Each suspension bracket of a small six-wheeled rover is bolted to the outside of a frame rail. The rail is aluminium box tube, 60 mm high, 40 deep, with 3 mm walls. Four M8 screws come from the rail's inner face, pass through both side walls and end in threads in the bracket. We need the piece under their heads, so that tightening them doesn't dent the side wall.

Datum is the middle of the bolt pattern, at half the rail's height. The screws stand at the corners of a rectangle 90 mm along the rail and 40 high. A 6 mm dowel at the datum sticks 1 mm out of the inner face. A cable clip begins 58 mm along the rail, on one side.

Each screw is tightened to 8 kN; the wheel adds at most 3 kN to each lower one. Twelve a year, used outdoors.

The side wall is only 3 mm thick and hollow behind, so the clamping force must reach the rail's top and bottom walls. A plate 58 mm high does that: it overlaps each of them by 2 mm. Its length of 112 mm takes in the screws and ends 2 mm short of the cable clip.

Between those walls the plate bends. Each row of two screws pulls with 16 kN, 8 mm from its support, which makes 128 N m. The weakest section is beside the central window, where 68 mm of width is left: at 10 mm thick it sees 113 MPa, and about 150 with the wheel's pull. At 6 mm it would see 314 and yield.

The 44 × 26 mm window clears the dowel's end and saves about 30 g. The plate is laser-cut from 6061-T6, with four drilled 9 mm holes.

CAD program (CadQuery, mm):

```python
"""Bracket plate. Lies behind the rail, and leads the pull of a bracket's screws into the rail's top and bottom walls."""

import cadquery as cq

CLEAR = {3: 3.4, 4: 4.5, 5: 5.5, 6: 6.6, 8: 9, 10: 11, 16: 16.5, 20: 20.5, 22: 22.5, 27: 27.5}
BRACKET_BOLTS = (90, 40)
CLAMP_T, BRACKET_PLATE, BRACKET_PLATE_WINDOW = 10, (112, 58), (44, 26)


plate = cq.Workplane("XY").rect(*BRACKET_PLATE).extrude(CLAMP_T).edges("|Z").fillet(5)
window = cq.Workplane("XY").rect(*BRACKET_PLATE_WINDOW).extrude(CLAMP_T).edges("|Z").fillet(8)
bolts = cq.Workplane("XY").rarray(*BRACKET_BOLTS, 2, 2).circle(CLEAR[8] / 2).extrude(CLAMP_T)

result = plate.cut(window).cut(bolts)
```
